One part has two jobs on a robot joint's motor shaft: it closes a spring-loaded slip clutch, and it carries the motor encoder's magnet ring. Heights are above the brake's base.

The shaft is 30 mm across up to a shoulder at 17.4 mm. Above that, behind a 1 mm relief, it has an M29 x 0.5 thread to its end at 20.6 mm. The clutch's top shim, 30 x 42 mm, must be held at exactly 16.6 mm against 345 N, whoever fits it. The magnet ring is 32 mm inside, 42 mm outside and 1.4 mm thick, and is bonded on. It has to run true, with 0.4 mm of air below a sensor whose face is at 21.0 mm. The shaft turns at 3030 rpm. The brake's solenoid, 16 mm wide, stands beside the ring from 16.5 mm up, with its face 22 mm from the axis. The part must come off for service, with the shaft reachable only from its end. Yearly need: 3000.

Both heights matter more than the force, so this is a nut that screws home on the shaft's shoulder and can't squeeze the springs any further. Its underside then lies at 16.6 mm, 0.8 mm below the stop, and the shim alone decides the springs' force.

That 0.8 mm is bored to 30.04 mm and fits over the shaft's 30 mm seat. It centres the nut, which a thread wouldn't do well enough for an encoder. A step at 19.2 mm carries the magnet ring, whose top comes to 20.6 mm and leaves the 0.4 mm air gap. A spigot of just under 32 mm centres the ring.

Turning makes bore, thread, step and spigot on one axis. The thread bears the springs' 345 N and the nut's own tightening. Even 2000 N on 2.2 mm of engaged thread, about 100 mm² in shear, is only 20 MPa, so 6061 aluminium is strong enough. Nothing in the part locks it, and a loose nut would slacken the clutch and rub on the sensor. At 0.5 mm a turn, the 0.4 mm air gap is gone in less than one. The nut therefore goes on with one drop of low-strength thread locker, which a spanner can still break. The drop is put in the nut's thread, not on the shaft's, so that any surplus is pushed up, away from the clutch. Four half-round notches, 3 mm across in the 40 mm rim, take a pin spanner. The 42 mm magnet ring covers them from above and the shim from below, so its pins must reach round the ring and in from the side, and be no thicker than 2.5 mm. The solenoid is only 1 mm from the ring and stops the spanner's two arms after about 130°. Two notches, 180° apart, would be 50° too far for a new grip while the shaft is held. Four, 90° apart, give one with 40° to spare.

The part in FreeCAD (millimetres):

```python
"""Large clutch nut. Carries the motor's magnet ring and shuts the clutch. The shaft centres it, and a pin spanner screws it home on the shaft's shoulder. A drop of low-strength thread locker keeps it there."""

import math
import FreeCAD as App
import Part
from FreeCAD import Vector

PLAY = 0.02
NUT_Z = 16.6
NUT_PILOT = 0.8
NUT_NOTCH = 3
MAGNET_RING = 1.4
READER = 1
READER_GAP = 0.4
ENCODER_Z = 22
MOTOR_RING_Z = round(ENCODER_Z - READER - READER_GAP - MAGNET_RING, 1)
SHAFT_TOP = MOTOR_RING_Z + MAGNET_RING

hub = 15  # shaft radius at the ratchet
nut_r = hub - 0.5
nut_rim = hub + 5
magnet_r = hub + 1

bore = hub + PLAY
spigot, stop = magnet_r - PLAY, NUT_Z + NUT_PILOT
chamfer = 0.2

# Half section through (r, z) corners, revolved about Z
clutch_nut_profile = [
    (bore, NUT_Z + chamfer),
    (bore + chamfer, NUT_Z),
    (nut_rim - chamfer, NUT_Z),
    (nut_rim, NUT_Z + chamfer),
    (nut_rim, MOTOR_RING_Z),
    (spigot, MOTOR_RING_Z),
    (spigot, SHAFT_TOP),
    (nut_r, SHAFT_TOP),
    (nut_r, stop),
    (bore, stop),
]
points = [Vector(r, 0, z) for r, z in clutch_nut_profile]
half_section = Part.Face(Part.makePolygon(points + points[:1]))
nut = half_section.revolve(Vector(0, 0, 0), Vector(0, 0, 1), 360)

notches = []
for k in range(4):  # the solenoid leaves the spanner about 130°
    angle = math.radians(90 * k)
    centre = Vector(nut_rim * math.cos(angle), nut_rim * math.sin(angle), NUT_Z)
    notches.append(Part.makeCylinder(NUT_NOTCH / 2, MOTOR_RING_Z - NUT_Z, centre))

result = nut.cut(notches)
Part.show(result)
```
